The hollow front arm of a 154 g quadcopter is open below. This part closes it over the motor wires and holds that corner off the ground. Origin: hinge axis at the arm's underside; x toward the motor, z up, mm.

- The channel is 8.6 wide. Its middle line runs from the hinge by (27, 3.6) to the motor at (95.1, 0).
- Keep clear of the hinge ring, radius 6.9.
- The motor pod is 21.2 across, with a 19.0 bore open below. Motor screw heads on an 11 circle reach down to z 1.3.
- Three bosses, 3.2 across with 1.1 pilot holes, end at (20, 2.7, 2.3), (71.1, 1.3, 2.3) and (98.3, -5.5, -0.7).
- The ground is at z -31.
- Landing: 4 N upward, with 2 N sideways at the ground.
- 100,000 a year.

Closing the channel and standing on the ground can be one ABS moulding, which saves a joint where the landing load enters.

A strip 1.15 mm thick and 8.3 mm wide follows the cranked channel and starts 7.1 mm from the hinge, clear of the ring. Under the motor it becomes a cap 3.2 mm deep, with an 18.8 mm spigot that centres it in the pod. The cap is hollow, so the motor's screw heads and wires have room.

The leg tapers from 8.4 to 2.8 mm. It is bored from above with a 1 mm wall, which avoids a sink mark and draws with the core. Two newtons sideways at its tip give about 2 MPa at the worst section, far below what ABS bears.

Three cups rise to the bosses. Each has a 1 mm seat and a well for the head of a 1.4 mm tapping screw, so nothing stands out below. One screw sits under the pod, close to the leg.

The part in CadQuery (millimetres):

```python
"""Front cover right."""

import math
import cadquery as cq

THIN = 1.0  # pod rim, leg and screw seats
DRAFT = 0.7
SMALL_CLEAR, SMALL_WELL = 1.6, 3.1  # self-tapping screws for the cover
HINGE, MOTOR = (-37.5, 22), (-84, 105)
REACH = math.dist(HINGE, MOTOR)
LEG_Z = 31.0
CRANK = (27, 3.6)
ARM_HALF = 5.5
CRANK_R, NECK_R = 40, 5
ARM_WALL = 1.2
POD_R = 10.6
CAP_DEPTH = 3.2
CAP_T = 1.5
POD_SCREW = (-60, 6.3)
LEG_AT, LEG_TIP_AT, LEG_D, LEG_TIP_D = (2.4, 3.2), (2.6, 3.8), 8.4, 2.8
RING_R = 6.9
COVER_SCREW_FROM_ROOT, COVER_SCREW_FROM_POD, CUP_H, COVER_T = 20.0, 24.0, 2.3, 1.15
BOTH = (1, -1)


def pin(x, y, root, tip, d):
    """An upright boss, or the core pin of a hole: d at its tip, and wider toward its root."""
    height = abs(tip - root)
    root_r = d / 2 + height * math.tan(math.radians(DRAFT))
    return cq.Solid.makeCone(root_r, d / 2, height, cq.Vector(x, y, root), cq.Vector(0, 0, tip - root))


def on_beam(x, z):
    """A point on the arm's cranked middle line."""
    cx, cy = CRANK
    return cq.Vector(x, cy * x / cx if x < cx else cy * (REACH - x) / (REACH - cx), z)


def cover_screws():
    """Where cover and arm meet: twice in the beam, and once under the motor, which holds the leg."""
    angle, radius = math.radians(POD_SCREW[0]), POD_SCREW[1]
    return [
        on_beam(COVER_SCREW_FROM_ROOT, CUP_H),
        on_beam(REACH - COVER_SCREW_FROM_POD, CUP_H),
        cq.Vector(REACH + radius * math.cos(angle), radius * math.sin(angle), CAP_T + THIN - CAP_DEPTH),
    ]


def beam_plan(inward):
    """The arm's outline: root, crank, and the flare into the pod."""
    half, neck, flare = ARM_HALF - inward, POD_R - 0.4 - inward, NECK_R + inward
    root, crank, motor = cq.Vector(0, 0, 0), cq.Vector(*CRANK, 0), cq.Vector(REACH, 0, 0)
    u, v = (crank - root).normalized(), (motor - crank).normalized()
    lead = CRANK_R * math.tan(u.getAngle(v) / 2)
    edges, ends = [], []
    for side in BOTH:
        n, m = (cq.Vector(-w.y, w.x, 0) * side for w in (u, v))
        start = root + n * half
        last = motor - v * math.sqrt((neck + flare) ** 2 - (half + flare) ** 2) + m * half
        end = motor + (last + m * flare - motor) * (neck / (neck + flare))
        a, b = crank - u * lead + n * half, crank + v * lead + m * half
        edges += [
            cq.Edge.makeLine(start, a),
            cq.Edge.makeTangentArc(a, u, b),
            cq.Edge.makeLine(b, last),
            cq.Edge.makeTangentArc(last, v, end),
        ]
        ends.append((start, end))
    edges += [cq.Edge.makeLine(p, q) for p, q in zip(*ends)]
    return cq.Wire.assembleEdges(edges)


def leg(wall=0.0):
    """The tapered leg under a front pod, or with a wall the bore in it."""
    top = cq.Vector(REACH + LEG_AT[0], LEG_AT[1], -CAP_DEPTH)
    tip = cq.Vector(REACH + LEG_TIP_AT[0], LEG_TIP_AT[1], -LEG_Z)
    shares = (-0.02 - 0.05 * wall, 1 - 0.2 * wall)
    circles = [
        cq.Wire.makeCircle((LEG_D + (LEG_TIP_D - LEG_D) * t) / 2 - wall, top + (tip - top) * t, cq.Vector(0, 0, 1))
        for t in shares
    ]
    return cq.Solid.makeLoft(circles, True)


def make_front_cover_right():
    spigot = POD_R - THIN - 0.2

    # strip that closes the channel
    cover = (
        cq.Workplane("XY")
        .add(beam_plan(ARM_WALL + 0.15))
        .toPending()
        .extrude(COVER_T)
        .cut(cq.Workplane("XY").box(2 * (RING_R + 0.2), 4 * ARM_HALF, 3 * THIN))
    )

    # cap under the pod
    cap = (
        cq.Workplane("XZ", origin=(REACH, 0, 0))
        .polyline([
            (0, -CAP_DEPTH),
            (POD_R - 0.3, -CAP_DEPTH),
            (POD_R, 0),
            (spigot, 0),
            (spigot, COVER_T),
            (0, COVER_T),
        ])
        .close()
        .revolve(360, (0, 0, 0), (0, 1, 0))
        .edges("%CIRCLE")
        .edges("<Z")
        .fillet(1.4)
    )
    cover = cover.union(cap).union(leg()).edges("<Z").fillet(0.6).cut(leg(THIN))
    cover = cover.cut(pin(REACH, 0, COVER_T + 1, CAP_T - CAP_DEPTH, 2 * (spigot - THIN) - 0.1))

    # sunk screw seats
    for p in cover_screws():
        cover = cover.union(pin(p.x, p.y, p.z - 1.8, p.z, SMALL_WELL + 1.9))
        cover = cover.cut(pin(p.x, p.y, p.z - 3, p.z - THIN, SMALL_WELL))
    return cover.pushPoints(cover_screws()).hole(SMALL_CLEAR, 2 * THIN)


result = make_front_cover_right()
```
